Chassis between the two shells of a round drawing toy; 100,000 a year, indoors. Datum: body axis, table z 0, front −y, mm.

- Lower shell: tubes end at z 31, at (±33, −17) and (±21, 35); 2.9 screws rise through them.
- Tray: underside z 71, collars of 8.6 bore at (±27, −39.3) and (±24, 41); 2.9 screws pass upward there into the upper shell.
- Tilting cradle: underside z 45, 3 mm hinge pins on y 40, z 48.5, inward from |x| 13.4, with O-rings (1 mm cord) at |x| 11.4. Caps over them have holes at |x| 10.6, y 34.4 and 45.6. Stop it 0.7° down, against 14 N. Its cam follower, a bar of 1.7 radius on y −36.2, z 45, reaches out to |x| 9.
- Its motors, 28 across, hang through at (±19.3, 15.2).
- Spring, 6.5 across: seat at y −4.5, z 33.
- Lift motor: face y −29, shaft forward at z 34.1, ears 35 apart at z 26.1. Its cam, 7.5 radius and 7 throw, must stall at top; 34 N mm.
- Line the shell's side windows: y −25 to 38.3, z 47.3 to 66.
- Speaker, 28 across, at y 49, z 77, in rails of the upper shell that are open below: hold it up.
- Leads rise through the deck on y 38.2, 43.8 and −46.2; the last brings a plug of 14.9 × 5.75 with it.

One moulding has to place the hinge, the lift motor and both shells relative to each other, so I make it a 2 mm deck at z 40.5 with everything growing from it. At 100,000 a year that is an injection moulding, in ABS.

Four hollow posts, 8.4 mm outside and 6 inside, rise to the tray. The screws sit on a 2 mm seat near their tops, so short screws reach the upper shell. Four 6 mm bosses go down to the lower shell.

The hinge saddles are open half rounds, so the cradle drops in from above; a groove holds each O-ring. Two pads on the deck stop the cradle at 0.7°. The cam's stop rib lies under the follower, so it ends at z 42: level with the deck's top, at z 42.5, it would be 0.13 mm too high and catch the follower at 0.6°. This leaves 0.37 mm under the follower, and the cam still meets the rib at z 41.1.

The lift motor hangs on a 1.8 mm wall with gussets at both ends. A rib beside the cam stops its flank at the top: 34 N mm over a 7 mm lever is 4.9 N.

The window linings are 2 mm thick and part of the same piece, which saves two loose trims.

CAD program (CadQuery, mm):

```python
"""Frame. The chassis between the shells. Its sills and jambs line the windows."""

import math
import cadquery as cq

DRAFT = 0.6  # degrees, on ribs, bosses and bores
SLOPE = math.tan(math.radians(DRAFT))
LEAD_IN = 0.3
WINDOW_FRONT, WINDOW_BACK, WINDOW_LOW, WINDOW_HIGH, WINDOW_CORNER = -25, 38.3, 47.3, 66, 2
LINER_IN = 47.6
LINER_OUT = 53.4
LINER_T = 2
BASE_SCREWS = [(33, -17), (-33, -17), (21, 35), (-21, 35)]
BASE_JOINT_Z = 31  # where the lower shell's tubes meet the frame, above the driver's way to the lift motor's screws
HEAD_SCREWS = [(27, -39.3), (-27, -39.3), (24, 41), (-24, 41)]
TRAY_Z = 71
TUBE_OD, TUBE_ID, SEAT_T = 8.4, 6, 2  # hollow screw posts
BIG_PILOT, BIG_CLEAR, BIG_BOSS = 2.4, 3.2, 6  # for 2.9 tapping screws
PILOT = 1.8
BOSS = 4.8
SHOULDER_X, SHOULDER_Y = 25, 9.5
FLOOR_Z, PLATE_T = 45, 2
DRUM_FRONT = -33.5
MOTOR_TURN = 45
TILT_DOWN = 0.7
HINGE_Y, HINGE_Z, PIN_D, PIN_L, LUG_X, LUG_T, SADDLE_T = 40, 48.5, 3, 8, 13.4, 4.4, 3.8
PIN_PLAY, CORD, CORD_SQUEEZE, CORD_GROOVE = 0.3, 1, 0.2, 1.4  # an O-ring centres each pin in its saddle without play
SADDLE_X = LUG_X - 0.1 - SADDLE_T / 2
PIN_CAP_REACH = 5.6
PIN_CAP_IN = 0.8
DECK_Z, FLANGE_R = 40.5, 52.3
LIFT_FACE_Y, LIFT_BOSS_L = -29, 7
CAM_R = 7.5
CAM_THROW = 7
CAM_FREE = 1.2
CAM_RISE = 76
FOLLOWER_R = 1.7
LIFT_Z = FLOOR_Z - FOLLOWER_R - CAM_R - CAM_THROW * math.cos(math.radians(CAM_RISE))
SPRING_Y, SPRING_Z = -4.5, 33  # the balance spring's seat
BALANCE_SPRING = (6.5, 0.4, 10, 22, FLOOR_Z - SPRING_Z)  # 1.2 N
CAN_D = 28
SHAFT_OFFSET = 8
EAR_PITCH = 35
EAR_W = 7
PILOT_D = 9
SHAFT_L = 10
HOOD_W = 14.6
HOOD_OUT = 17
SPEAKER_D = 28
SPEAKER_Y = 49
SPEAKER_Z = 77
REAR_LEADS_Y, POWER_LEAD_Y, LIFT_LEAD_Y = 38.2, 43.8, -46.2  # where the leads rise past the cradle


def cones(places, z, way, r1, r2, high):
    """Upright cones from height z, upward (1) or downward (-1)."""
    return cq.Workplane(obj=cq.Compound.makeCompound(
        [cq.Solid.makeCone(r1, r2, high, cq.Vector(x, y, z), cq.Vector(0, 0, way)) for x, y in places]))


def pillar(places, root, tip, d):
    """Round bosses or cored holes from height root to height tip, d across at the tip, with draft."""
    way = 1 if tip > root else -1
    high = abs(tip - root)
    return cones(places, root, way, d / 2 + SLOPE * high, d / 2, high)


def lead_in(places, mouth, way, d):
    """Chamfers the mouths of holes that run from that height upward (1) or downward (-1)."""
    return cones(places, mouth, way, d / 2 + LEAD_IN, d / 2 - LEAD_IN, 2 * LEAD_IN)


def pilot(places, mouth, floor, d):
    """Cored holes for tapping screws, d across at the mouth and narrowing with the draft."""
    hole = pillar(places, mouth, floor, d - 2 * SLOPE * abs(floor - mouth))
    return hole.union(lead_in(places, mouth, 1 if floor > mouth else -1, d))


def rib(places, root, tip, size):
    """Ribs or pockets from height root to height tip, of that size at the tip, with draft."""
    grow = 2 * abs(tip - root) * SLOPE
    return (
        cq.Workplane("XY", origin=(0, 0, root))
        .pushPoints(places)
        .rect(size[0] + grow, size[1] + grow)
        .extrude(tip - root, taper=DRAFT)
    )


def both_sides(x, y):
    return [(x, y), (-x, y)]


def turned(outline):
    """A body of revolution from the corners (x, z) of its section."""
    return cq.Workplane("XZ").polyline(outline).close().revolve(360, (0, 0, 0), (0, 1, 0))


def window(low, high, widest, grow=0.0):
    """Both side windows, as one bar along x: widest at one height, with draft away from it."""
    at_low = grow - SLOPE * abs(low - widest)
    at_high = grow - SLOPE * abs(high - widest)
    return (
        cq.Workplane("YZ", origin=(-60, 0, 0))
        .polyline([(WINDOW_BACK + at_low, low), (WINDOW_BACK + at_high, high),
                   (WINDOW_FRONT - at_high, high), (WINDOW_FRONT - at_low, low)])
        .close()
        .extrude(120)
    )


LIFT_EAR_Z = LIFT_Z - SHAFT_OFFSET
LIFT_WALL_HALF = EAR_PITCH / 2 + EAR_W / 2 + 0.6
LIFT_WALL_FRONT = LIFT_FACE_Y - PLATE_T - 0.2
CAM_ROOM = SHAFT_L - PLATE_T + CAM_FREE  # before the lift motor's wall
CAP_SCREWS = [place for s in (1, -1) for place in both_sides(SADDLE_X - PIN_CAP_IN, HINGE_Y + s * PIN_CAP_REACH)]
DECK_TOP = DECK_Z + PLATE_T


def tilted_z(y, z, degrees):
    """The height of a point of the cradle when that is tilted up by so many degrees."""
    return HINGE_Z + (z - HINGE_Z) * math.cos(math.radians(degrees)) + (HINGE_Y - y) * math.sin(math.radians(degrees))


sill = WINDOW_LOW - LINER_T
liners = (
    turned([(LINER_IN, sill), (LINER_OUT, sill), (LINER_OUT - 0.25, WINDOW_HIGH + 1.6), (LINER_IN + 0.25, WINDOW_HIGH + 1.6)])
    .intersect(window(sill, WINDOW_HIGH + LINER_T, sill, grow=LINER_T))
    .cut(window(WINDOW_LOW, WINDOW_HIGH + 5, WINDOW_HIGH + 5).faces("<Z").edges("|X").fillet(WINDOW_CORNER))
)
frame = (
    turned([(0, DECK_Z), (LINER_IN + 1.7, DECK_Z), (LINER_IN + 1.8, sill), (FLANGE_R, sill), (FLANGE_R - 0.03, WINDOW_LOW),
            (LINER_IN + 0.05, WINDOW_LOW), (LINER_IN - 0.05, DECK_TOP), (0, DECK_TOP)])
    .rotate((0, 0, 0), (0, 0, 1), 90)
    .union(liners)
)

# openings for the motors, the cam and the leads
can = cq.Workplane("XY", origin=(0, -SHAFT_OFFSET, DECK_Z))
hood_w, hood_out = HOOD_W + 1.8, HOOD_OUT + 0.9
motor_opening = (
    can.circle(CAN_D / 2 + 1.5).extrude(PLATE_T)
    .union(can.slot2D(EAR_PITCH + EAR_W + 1.6, EAR_W + 1.6).extrude(PLATE_T))
    .union(can.moveTo(0, -hood_out / 2).rect(hood_w, hood_out).extrude(PLATE_T).edges("|Z").fillet(1.5))
)
for s in (1, -1):
    frame = frame.cut(
        motor_opening.rotate((0, 0, 0), (0, 0, 1), 180 + s * MOTOR_TURN).translate((s * SHOULDER_X, SHOULDER_Y, 0))
    )
deck = cq.Workplane("XY", origin=(0, 0, DECK_Z))
frame = (
    frame
    .cut(deck.moveTo(0, 16.5).rect(28, 29).extrude(PLATE_T))
    .cut(deck.moveTo(0, REAR_LEADS_Y - 3.5).rect(14, 12).extrude(PLATE_T).edges("|Z").fillet(2))
    # holds the power lead's wires in a row
    .cut(deck.moveTo(0, POWER_LEAD_Y - 1).slot2D(8, 1.4, 90).extrude(PLATE_T))
    # this one's front edge keeps the cam on its shaft
    .cut(deck.moveTo(0, LIFT_FACE_Y - PLATE_T - CAM_ROOM / 2).rect(2 * LIFT_WALL_HALF, CAM_ROOM).extrude(PLATE_T))
    # the way through the deck for the lift motor's plug (JST XH, 14.9 x 5.75)
    .cut(rib([(0, LIFT_LEAD_Y)], WINDOW_LOW, DECK_Z, (17, 7)))
    # pads on which the cradle lands
    .union(rib(both_sides(26, DRUM_FRONT + 4), DECK_TOP, tilted_z(DRUM_FRONT + 2, FLOOR_Z, -TILT_DOWN), (2, 4)))
)

# posts up to the tray, bosses down to the lower shell
frame = (
    frame
    .union(pillar(HEAD_SCREWS, sill, TRAY_Z, TUBE_OD))
    .union(pillar(HEAD_SCREWS, sill, DECK_Z, TUBE_OD + 0.3))
    .cut(pillar(HEAD_SCREWS, DECK_Z, TRAY_Z - SEAT_T, TUBE_ID))
    .cut(deck.pushPoints(HEAD_SCREWS).circle(BIG_CLEAR / 2).extrude(TRAY_Z - DECK_Z))
    .union(pillar(BASE_SCREWS, DECK_Z, BASE_JOINT_Z, BIG_BOSS))
    .cut(pilot(BASE_SCREWS, BASE_JOINT_Z, DECK_TOP, BIG_PILOT))
)

# saddles for the hinge pins
pin_end = LUG_X + LUG_T - PIN_L - 0.2
frame = (
    frame
    .union(rib(both_sides(SADDLE_X, HINGE_Y), DECK_TOP, HINGE_Z, (SADDLE_T - 0.2, 2 * PIN_CAP_REACH - 1)))
    .union(pillar(CAP_SCREWS, DECK_TOP, HINGE_Z, BOSS))
    .cut(pilot(CAP_SCREWS, HINGE_Z, DECK_TOP, PILOT))
    .union(rib(both_sides(pin_end - 0.4, HINGE_Y), DECK_TOP, HINGE_Z, (1.4, PIN_D + 2.4)))
)
for s in (1, -1):
    pin = (
        cq.Workplane("YZ", origin=(s * pin_end, HINGE_Y, HINGE_Z))
        .circle((PIN_D + PIN_PLAY) / 2)
        .extrude(s * (LUG_X - pin_end))
    )
    # the seat of a hinge pin's O-ring
    ring_groove = (
        cq.Workplane("YZ", origin=(s * SADDLE_X - CORD_GROOVE / 2, HINGE_Y, HINGE_Z))
        .circle(PIN_D / 2 + CORD - CORD_SQUEEZE)
        .extrude(CORD_GROOVE)
    )
    frame = frame.cut(pin).cut(ring_groove)

# wall for the lift motor, with its screw bosses and the cam's stop
low = LIFT_EAR_Z - EAR_W / 2
wall = (
    cq.Workplane("YZ", origin=(-LIFT_WALL_HALF, 0, 0))
    .polyline([(LIFT_FACE_Y - 0.15, DECK_TOP), (LIFT_FACE_Y - PLATE_T, DECK_TOP), (LIFT_WALL_FRONT, LIFT_EAR_Z),
               (LIFT_WALL_FRONT + 0.05, low), (LIFT_FACE_Y - 0.4, low)])
    .close()
    .extrude(2 * LIFT_WALL_HALF)
)
frame = frame.union(wall).union(rib(both_sides(EAR_PITCH / 2, LIFT_FACE_Y - 0.54), DECK_Z, low, (BIG_BOSS - 0.4, 1)))
for s in (1, -1):
    gusset = (
        cq.Workplane("XY", origin=(s * (LIFT_WALL_HALF + 0.55), LIFT_FACE_Y - PLATE_T, DECK_Z))
        .moveTo(0, 14 / 2)
        .rect(1.7, 14)
        .workplane(offset=low - DECK_Z)
        .moveTo(0, SLOPE * (DECK_Z - low) + 3 / 2)
        .rect(1.2, 3)
        .loft()
    )
    frame = frame.union(gusset)
lift_ears = both_sides(EAR_PITCH / 2, LIFT_EAR_Z)
frame = (
    frame
    .union(
        cq.Workplane("XZ", origin=(0, LIFT_FACE_Y - 1, 0))
        .pushPoints(lift_ears)
        .circle(BIG_BOSS / 2)
        .extrude(LIFT_BOSS_L - 1)
    )
    # the cam's stop, clear of the follower when the cradle is on its pads
    .union(rib([(CAM_R + 0.95, LIFT_FACE_Y - 4.8)], LIFT_EAR_Z, DECK_TOP - 0.5, (1.8, 7.2)))
    .cut(
        cq.Workplane("XZ", origin=(0, LIFT_FACE_Y, 0))
        .pushPoints(lift_ears)
        .circle(BIG_PILOT / 2)
        .moveTo(0, LIFT_Z - 10)
        .slot2D(20 + PILOT_D + 0.3, PILOT_D + 0.3, 90)
        .extrude(LIFT_BOSS_L)
    )
)

# cup for the balance spring, and a post that keeps the speaker in its rails
frame = (
    frame
    .union(pillar([(0, SPRING_Y)], DECK_Z, SPRING_Z - 1.5, BALANCE_SPRING[0] + 3.2))
    .cut(pillar([(0, SPRING_Y)], DECK_TOP, SPRING_Z, BALANCE_SPRING[0] + 0.5))
    .union(rib([(0, SPEAKER_Y - 0.2)], WINDOW_LOW, SPEAKER_Z - SPEAKER_D / 2, (9, 1.8)))
)

result = frame
```
